We want about 7:1 between a small motor and the rear axle of a solar-powered model car, in one stage.

The pinion is brass: 14 teeth, module 0.4, 20°, profile shift +0.3. Its axis is 22.8 mm from the axle's. The gear sits against a flat hub face 17 mm across and is centred by a 7.98 mm spigot, 4 mm long. Three M2 screws on a 12.5 mm circle hold it. Measured from that hub face, the pinion's teeth run from 0.5 mm inboard to 8 mm outboard, but a grub screw breaks into them from 4.9 mm outward. A fixed guard curves round the gear at a radius of 20.8 mm.

Axle torque peaks at 0.1 N m. The pair runs without lubricant, with some dust about. One gear is needed.

Centres of 22.8 mm at module 0.4 allow 114 teeth in all. The pinion has 14, so the gear gets 100, and the ratio is 7.14:1. The pinion's shift of +0.3 is matched by −0.3 here, which keeps the standard centres. The tip radius is then 20.28 mm, 0.5 mm inside the guard.

Acetal runs dry on brass, and it is light. The teeth are hobbed on the turned 8 mm bore, so they run true with the spigot. The force on them is 0.1 N m / 0.020 m = 5 N, less than 10 MPa at the root of a 4 mm wide tooth. At that width the gear stays 0.9 mm clear of the pinion's grub screw.

Three 2.2 mm holes take the screws. Six 6 mm holes lighten the disc and leave 2.9 mm of rim under the teeth.

The part in build123d (millimetres):

```python
"""Spur gear."""

from math import acos, cos, pi, radians, sin, tan
from build123d import *

SIDES = (1, -1)  # left, right
CLEAR = {2: 2.2, 3: 3.2}  # ISO 273 close clearance holes
WEB_HOLES = 6
MODULE = 0.4
GEAR_TEETH = 100
SHIFT = 0.3
BACKLASH = 0.04
GEAR_W = 4
GEAR_BORE = 8
GEAR_SCREWS = 3
GEAR_SCREW_R = 6.25
GEAR_HOLE_D = 6
GEAR_HOLE_R = 13.5


def gear_outline(teeth, shift):
    """Involute teeth of 20 degrees, the first on +x."""
    pitch_r, pressure = MODULE * teeth / 2, radians(20)
    base_r, tip_r, root_r = pitch_r * cos(pressure), pitch_r + MODULE * (1 + shift), pitch_r - MODULE * (1.25 - shift)
    involute = lambda angle: tan(angle) - angle
    half = (MODULE * (pi / 2 + 2 * shift * tan(pressure)) - BACKLASH) / (2 * pitch_r) + involute(pressure)
    low_r = max(base_r, root_r)

    def flank(tooth, side, r):
        angle = 2 * pi * tooth / teeth + side * (half - involute(acos(min(base_r / r, 1))))
        return r * cos(angle), r * sin(angle)

    with BuildSketch() as outline:
        edges = []
        for k in range(teeth):
            for side in SIDES:
                edges.append(Edge.make_three_point_arc(*[flank(k, side, r) for r in (low_r, (low_r + tip_r) / 2, tip_r)]))
                if low_r > root_r:
                    edges.append(Edge.make_line(flank(k, side, root_r), flank(k, side, low_r)))
            edges.append(Edge.make_line(flank(k, -1, tip_r), flank(k, 1, tip_r)))
            edges.append(Edge.make_line(flank(k, 1, root_r), flank(k + 1, -1, root_r)))
        make_face(edges)
    return outline.sketch


teeth = gear_outline(GEAR_TEETH, -SHIFT)
with BuildPart() as gear:
    extrude(teeth, GEAR_W, (0, 0, 1))
    Hole(GEAR_BORE / 2)
    with PolarLocations(GEAR_SCREW_R, GEAR_SCREWS, 180):
        Hole(CLEAR[2] / 2)
    with PolarLocations(GEAR_HOLE_R, WEB_HOLES):
        Hole(GEAR_HOLE_D / 2)

result = gear.part
```
